Each rotor pod of our quadcopter needs a lower half that covers the gears and lets cooling air through. Datum: rotor axis at the pod's seam; u outward along the arm, t across, h up, in mm.

- Pod rim at h 0: corners (u, t) at (-36, ±12), (-5, ±24.4), (26.6, ±13.4). The pod's wall is 1 mm thick. From u -28 to -14 a raised panel stands just over 1 mm proud of each flank and should run out on this part.
- The arm's lower half ends against this part at u -36, 24 wide at h 0 and 13 wide at its underside, h -6.5. From there a light cover, 12 wide and narrowing, runs on close under the heel to u -5, along the straight line from (u, h) (-35.7, -6.5) toward (-1.6, -41).
- Gear: 29 across on the axis; its shaft ends at h -6. Pinion: 5 across at u -16.2, down to h -4.
- Three 1.7 mm screws go up at (20.5, 0) and (-14, ±16.3) through a drive plate whose underside is at h 1.
- A propeller guard plugs in: on each side a tongue, t 15.4 to 18.4 and h 0 to 2.2, ends at u -3.5 and must be carried. The guard's spokes cross the rim from u 6.5 outward, 2.4 deep below h 0.

The aircraft stands on separate legs, with the floor at h -72. Stay above h -47 to clear grass. We need 240,000 a year.

Polypropylene gives rather than cracks when the pod brushes something, and at 240,000 a year it is injection moulded. The walls are 0.8 mm and the sole 1.4 mm. The body tapers to a narrow sole at h -41, which leaves 31 mm above the floor.

Air passes through two windows in each flank and one in the toe. Three slides form all five.

Three towers rise to the drive plate at h 1, with 1.4 mm of plastic over each screw's head, which is sunk in a well. Under each guard tongue stands a ledge, with a post on the tongue's outer side, so the guard can't drop or spread there. The ledges clear the gear by about 1.1 mm. The rim is notched for the spokes. On each side a small gusset stands under the spoke's root at u 6.5; a second one, at u 12.5, ends over 2 mm inside the spoke and only stiffens the rim.

CAD program (FreeCAD, mm):

```python
"""Foot."""

import math
import FreeCAD as App
import Part
from FreeCAD import Vector

ROTOR_R = 186
WALL = 1
CORE_DRAFT = 0.7                # degrees, bosses and ribs
PLAY = 0.2                      # between mouldings
CLEAR_D = 2
WELL_D = 3.7
TOWER_D = 5.7
SEAT = 1.4
RIB = 0.9
WING = [
    # r from the middle of the aircraft, half width of the arm at the seam; the other columns aren't used here
    (11, 12, 25, 9, 4, 0.05, 23.5, 20.5, 1.2, 32, 7, -6),
    (30, 18, 24.3, 9, 4, 0.05, 22.7, 20.5, 1.2, 31.5, 7, -6),
    (45, 22.5, 22.6, 9, 5, 0.05, 20.2, 19.8, 1.2, 29.8, 6.5, -6),
    (53, 22.5, 21.2, 9, 6, 0.05, 18, 19, 1.2, 28.3, 6, -6),
    (70, 19, 16.6, 8.5, 8, 0.05, 11.5, 17.6, 1.2, 25, 5, -6),
    (85, 14.5, 13.6, 8.5, 8.5, 0.06, 8.4, 16.6, 1.2, 22.5, 4, -6),
    (98, 12, 12, 8.5, 8.5, 0.07, 7.3, 15.7, 1.2, 20.9, 3.3, -6),
    (110, 10.6, 10.6, 8.8, 8.8, 0.08, 6.7, 15.2, 1.2, 19.9, 2.8, -4.2),
    (122, 10, 10, 9, 9, 0.08, 6.3, 15.2, 1.2, 19.6, 2.6, -2.9),
    (133, 10, 10, 9.5, 9.5, 0.08, 6.3, 16, 1.3, 20.8, 2.6, -2.6),
    (143, 10.6, 10.6, 10, 10, 0.05, 6.7, 18.2, 2, 25, 3.5, -3.7),
    (150, 12, 12, 10.5, 10.5, 0.02, 8.5, 18.5, 5, 26, 5.5, -6.5),
    (165, 18, 18, 10.5, 10.5, 0, 15.3, 18.5, 13, 26.5, 5.5, -15),
    (180, 24, 24, 10.5, 10.5, 0, 22.1, 18.5, 20.5, 26.5, 5.5, -15),
    (216, 38.4, 38.4, 10.5, 10.5, 0, 36.5, 18.5, 35, 26.5, 5.5, -15)]
POD = [(0, 26.6, 24.8), (18, 26, 24.2), (25, 19.5, 18.8)]               # h, u of the end face, t of the cheek at the side corner
POD_CORNER_U, CHEEK_SLOPE = -6, 0.35
PANEL_U = (-28, -14)
PANEL_PROUD = 1
POD_SCREWS = [(20.5, 0), (-14, 16.3), (-14, -16.3)]                   # u, t
FOOT = [
    # h, heel u t, side corner u t, toe u t
    (0, -35.9, 12, -5, 24.4, 26.6, 13.4),
    (-6.5, -35.7, 6.5, -4, 22.2, 25.2, 12.4),
    (-15, -27.3, 5.9, -3, 18.6, 22, 10.6),
    (-41, -1.6, 4, 2.4, 7.6, 10.4, 5.2)]
HEEL_WINDOW = [(-23, -12.5), (-9, -14.5), (-6.5, -28.5)]            # u, h
CHEEK_VENT = [(2, -25), (13.6, -25), (10.6, -34), (3.4, -34)]
TOE_VENT = [(-5.6, -25), (5.6, -25), (3.8, -34), (-3.8, -34)]   # t, h
GUSSETS_U, FOOT_WALL, FOOT_SOLE = (6.5, 12.5), 0.8, 1.4
DECK_H = 1
LOCATE = 0.1
SPOKE_ROOT = [(6.5, 20.8, 6), (22, 28, 5.6)]                          # u, t, width
SPOKE_DEPTH = 2.4               # above and below the seam
PRONG_T = (15.4, 18.4)
PRONG_SEAT_U = -1.2
BRIDGE_T = 2.2


def slope(degrees):
    return math.tan(math.radians(degrees))


def both_edges(half):
    """An outline that is symmetric about its second coordinate's zero."""
    return [*half, *((a, -b) for a, b in reversed(half))]


def row_at(rows, s):
    """The row at s, on smooth curves that pass through all rows and never overshoot them."""
    rates = [[(v - u) / (b[0] - a[0]) for u, v in zip(a, b)] for a, b in zip(rows, rows[1:])]
    slopes = [rates[0], *([2 * p * q / (p + q) if p * q > 0 else 0 for p, q in zip(a, b)] for a, b in zip(rates, rates[1:])), rates[-1]]
    k = sum(row[0] < s for row in rows[1:-1])
    step = rows[k + 1][0] - rows[k][0]
    f = (s - rows[k][0]) / step
    return [(1 + 2 * f) * (1 - f) ** 2 * a + f * (1 - f) ** 2 * step * p + f * f * (3 - 2 * f) * b + f * f * (f - 1) * step * q
            for a, b, p, q in zip(rows[k], rows[k + 1], slopes[k], slopes[k + 1])]


def inset(rings, wall):
    """The sections of the room inside a loft."""
    rooms = []
    for i, ring in enumerate(rings):
        before, after, n = rings[max(i - 1, 0)], rings[min(i + 1, len(rings) - 1)], len(ring)
        axis = Vector()
        for j in range(n):
            axis = axis + ring[j - 1].cross(ring[j])
        axis.normalize()
        edges = []
        for j in range(n):
            k = (j + 1) % n
            along = ring[k] - ring[j]
            along.normalize()
            inward = axis.cross(along)
            normal = along.cross(after[j] + after[k] - before[j] - before[k])
            normal.normalize()
            edges.append((inward, wall / abs(normal.dot(inward))))
        room = []
        for j in range(n):
            (m1, d1), (m2, d2) = edges[j - 1], edges[j]
            mean, turn = (m1 + m2) * 0.5, (m1 - m2) * 0.5
            room.append(ring[j] + mean * ((d1 + d2) / 2 / mean.dot(mean)) + turn * ((d1 - d2) / 2 / (turn.dot(turn) + 0.015)))
        rooms.append(room)
    return rooms


def faceted(rings):
    """A solid with straight edges from each closed section to the next."""
    wires = [Part.Wire([Part.makeLine(p, q) for p, q in zip(ring, ring[1:] + ring[:1])]) for ring in rings]
    return Part.makeLoft(wires, True, True)


def stack(*levels):
    """A faceted solid through outlines (h, [(x, y), ...])."""
    return faceted([[Vector(x, y, h) for x, y in outline] for h, outline in levels])


def post(at, start, end, d, draft=CORE_DRAFT):
    """A round post, d across at the height start, that widens by its draft toward the height end."""
    wide = d + 2 * abs(end - start) * slope(draft)
    base, way = Vector(*at, start), Vector(0, 0, 1 if end > start else -1)
    if draft:
        return Part.makeCone(d / 2, wide / 2, abs(end - start), base, way)
    return Part.makeCylinder(d / 2, abs(end - start), base, way)


def web(a, b, start, end, thick=RIB, draft=CORE_DRAFT):
    """A straight rib from a to b, thick at the height start, that thickens by its draft toward the height end."""
    a, b = Vector(*a, 0), Vector(*b, 0)
    along = b - a
    along.normalize()
    across = Vector(-along.y, along.x, 0)
    levels = []
    for h in (start, end):
        more = abs(h - start) * slope(draft)
        corners = [p + along * (way * more) + across * (side * (thick / 2 + more)) for p, way, side in ((a, -1, -1), (b, 1, -1), (b, 1, 1), (a, -1, 1))]
        levels.append((h, [(p.x, p.y) for p in corners]))
    return stack(*levels)


def block(x0, x1, y0, y1, z0, z1):
    return Part.makeBox(x1 - x0, y1 - y0, z1 - z0, Vector(x0, y0, z0))


def screw_well(at, seat, mouth):
    """The well in which a screw's head sits under the height seat, and the hole above it."""
    return post(at, seat, mouth, WELL_D).fuse(post(at, seat - 0.5, seat + SEAT, CLEAR_D, 0))


def both_flanks(shape):
    return [shape, shape.mirror(Vector(0, 0, 0), Vector(0, 1, 0))]


def cheek(h, u):
    """t of the pod's cheek."""
    low, high = (POD[0], POD[1]) if h <= POD[1][0] else (POD[1], POD[2])
    return low[2] + (high[2] - low[2]) * (h - low[0]) / (high[0] - low[0]) - (u - POD_CORNER_U) * CHEEK_SLOPE


def flank(u):
    """t of the pod's flank at the seam."""
    return row_at(WING, ROTOR_R + u)[1]


def grown(outline, by):
    """A convex outline with each side moved out."""
    return [(p.x, p.y) for p in inset([[Vector(x, y, h) for x, y in outline] for h in (0, 1)], -by)[0]]


def foot_body(wall=0.0):
    rings = [[Vector(u, t, h) for u, t in both_edges(list(zip(corners[::2], corners[1::2])))] for h, *corners in FOOT]
    if wall:
        rings[-1] = [p + (q - p) * (FOOT_SOLE / (q.z - p.z)) for p, q in zip(rings[-1], rings[-2])]
        rings = inset(rings, wall)
        rings[1] = [p + Vector(0.5 if p.x < PANEL_U[0] else 0, 0, 0) for p in rings[1]]      # the heel's knuckle keeps its wall
    return faceted(rings)


def foot_room():
    """The hollow of a foot, between its screw towers and the tabs that locate it in the pod."""
    room = foot_body(FOOT_WALL).fuse(block(-45, 35, -30, 30, 0, 8)).removeSplitter()
    room = room.cut([post(at, DECK_H, -30, TOWER_D + 0.2) for at in POD_SCREWS[:1]])
    room = room.cut([post(at, DECK_H, -14, TOWER_D + 0.2) for at in POD_SCREWS[1:]])
    room = room.cut(web(POD_SCREWS[0], (POD[0][1], 0), -0.5, -20, 3))
    room = room.cut(both_flanks(web((-26, flank(-26) - 5), (-26, flank(-26) - WALL - 0.7), 2, -9, RIB + 0.2)))
    # A ledge under each prong of the guard, with a post on its outer side
    u, (inner, outer) = PRONG_SEAT_U, PRONG_T
    seat = [web((u, inner + 0.2), (u, cheek(0, u) - 0.3), -0.02, -20, RIB + 0.1), web((u, outer + LOCATE), (u, outer + 2), BRIDGE_T - PLAY, -1, RIB + 0.1)]
    room = room.cut([tool for shape in seat for tool in both_flanks(shape)])
    return room.removeSplitter()


def foot_skin():
    extras = []
    for u in GUSSETS_U:         # the first stands under the root of a spoke, the second stiffens the rim beside it
        t = cheek(0, u)
        extras += both_flanks(stack(*((h, [(u - half, t - 7), (u + half, t - 7), (u + half, t - less), (u - half, t - less)])
                                      for h, half, less in ((0, 0.75, 0), (-13, 0.55, 0.4), (-23, 0.45, 6.8)))))
    u0, u1 = PANEL_U            # the raised panel runs out on the foot
    extras += both_flanks(stack((0, [(u0, flank(u0) - 1), (u1, flank(u1) - 1), (u1 - 0.4, flank(u1) + PANEL_PROUD), (u0 + 0.4, flank(u0) + PANEL_PROUD + 0.6)]),
                                (-6, [(u1 - 7, 13), (u1 - 3, 14.8), (u1 - 3.2, 15.8), (u1 - 6.8, 14.1)])))
    return foot_body().multiFuse(extras).removeSplitter()


def foot_notches():
    """Where the roots of the spokes lie."""
    u, t = SPOKE_ROOT[0][0] - PLAY, SPOKE_ROOT[0][1] - SPOKE_ROOT[0][2] / 2 - PLAY
    return both_flanks(stack(*((h, [(u - more, t - more), (u + 20, t - more), (u + 20, 30), (u - more, 30)])
                               for h, more in ((-SPOKE_DEPTH - 0.1, 0), (1, 0.15)))))


def foot_windows():
    """Those of the left side, of the right side and of the toe."""
    left = [stack_along(lambda u, h, t: Vector(u, t, h), outline, 2, 30) for outline in (HEEL_WINDOW, CHEEK_VENT)]
    right = [both_flanks(tool)[1] for tool in left]
    return left, right, [stack_along(lambda t, h, u: Vector(u, t, h), TOE_VENT, 10, 30)]


def stack_along(place, outline, start, end):
    """A window that widens by its draft from start to end; place turns a point of the outline and its depth into a vector."""
    return faceted([[place(a, b, at) for a, b in grown(outline, abs(at - start) * slope(1))] for at in (start, end)])


def foot_wells():
    return [screw_well(at, DECK_H - SEAT, -34 if not at[1] else -16) for at in POD_SCREWS]


foot = foot_skin().fuse(block(-40, 30, -26, 26, 0, 4)).removeSplitter()
foot = foot.cut(foot_room())
foot = foot.cut(foot_notches())
foot = foot.cut([tool for side in foot_windows() for tool in side])
foot = foot.cut(foot_wells())

result = foot.removeSplitter()
Part.show(result)
```
